A robot link is clamped directly on a motor's shaft. This piece sets how far out the link sits and passes its side thrust to the motor's bearing.

- Shaft: 10 mm, fully round for the first 9 mm from the bearing's face.
- Bearing: the inner ring is about 15 mm across at its face, and beyond it lies a shield that must not be touched.
- The link's flat face belongs 9 mm from the bearing's face.
- A fixed plate surrounds the shaft with a 32 mm bore.
- The piece turns with the shaft. Thrust is up to about 50 N.
- It must slide on by hand. Dry indoor use, 12 a year.

The outside diameter is the real choice here. At 14 mm the ring bears on the bearing's inner ring and stays inside its 15 mm edge, so it can't rub on the shield.

The length is 9 mm, which puts the link where it belongs. The bore is 10.1 mm and slides over the shaft by hand. Both ends of the bore have a 0.3 mm chamfer.

I turn it from 303 stainless, which cuts cleanly and needs no coating. Outside the bore's chamfer each end face still has about 64 mm², so 50 N presses with less than 1 MPa.

The part in OpenSCAD (millimetres):

```openscad
// Link spacer.

$fn = 96;

LEAD = 0.3;  // lead-in chamfer of fits
// on each shaft, between the bearing's inner ring and the driven piece
SPACER_D = 14;
SPACER_BORE = 10.1;
CHEEK_OUT = 31;
LINK_T = 13;
LINK_IN = 9;
LINK_OUT = LINK_IN + LINK_T;
LINK_SPACER_L = CHEEK_OUT - LINK_OUT;

length = LINK_SPACER_L;

r = SPACER_D / 2;
bore = SPACER_BORE / 2;

rotate_extrude()
    polygon([
        [bore + LEAD, 0],
        [r, 0],
        [r, length],
        [bore + LEAD, length],
        [bore, length - LEAD],
        [bore, LEAD]
    ]);
```
